Each end wall of a mobile robot has an opening 52 mm wide and 22 mm high in its 2 mm steel skin, just in front of a scanner's housing. It is to be closed by a dark panel that lies flush with the paint, with no visible fastener. Behind the wall there is 7 mm of depth before the scanner. A welded shelf lies 13 mm above the opening's centre; to the sides and below there is room. The panel carries no load but has to stay put when the robot meets floor joints. Two per robot, so 400 a year.

A stepped panel solves both demands: a front that fills the opening and a wider flange behind it for glue. It is milled from black acrylic sheet in one set-up, so the colour goes right through and no paint is needed.

The front measures 51.4 x 21.4 mm, which leaves 0.3 mm all round for the paint on the opening's edges. It is 2 mm thick, like the skin, so the faces line up. The flange is 3 mm thick and leaves 4 mm to the scanner.

The flange overlaps the wall by 6 mm at the sides and below. Above it overlaps by only 1 mm, because the shelf is 13 mm from the centre and the flange must end at 12. The glue therefore holds on three sides. A shallow recess, 40 x 13 mm and 1 mm deep, is milled into the front; 4 mm of acrylic remain behind it.

CAD program (OpenSCAD, mm):

```openscad
// Window insert, lying on its back about the opening's centre: y is up on the robot, z points out of the wall, and z = 0 is the skin's inner face.

$fn = 96;
eps = 0.01;

SKIN = 2;
WINDOW_W = 52;
WINDOW_H = 22;
WINDOW_RECESS = 1;
WINDOW_FLANGE_T = 3;

module block(x0, x1, y0, y1, z0, z1) {
    translate([x0, y0, z0])
        cube([x1 - x0, y1 - y0, z1 - z0]);
}

module rounded_rectangle(w, h, r) {
    offset(r = r)
        square([w - 2 * r, h - 2 * r], center = true);
}

module window_insert() {
    difference() {
        union() {
            translate([0, 0, -eps])
                linear_extrude(SKIN + eps)
                    square([WINDOW_W - 0.6, WINDOW_H - 0.6], center = true);
            block(-WINDOW_W / 2 - 6, WINDOW_W / 2 + 6, -WINDOW_H / 2 - 6, WINDOW_H / 2 + 1, -WINDOW_FLANGE_T, 0);  // glued flange
        }
        translate([0, 0, SKIN - WINDOW_RECESS])
            linear_extrude(WINDOW_RECESS + eps)
                rounded_rectangle(WINDOW_W - 12, WINDOW_H - 9, 2);
    }
}

window_insert();
```
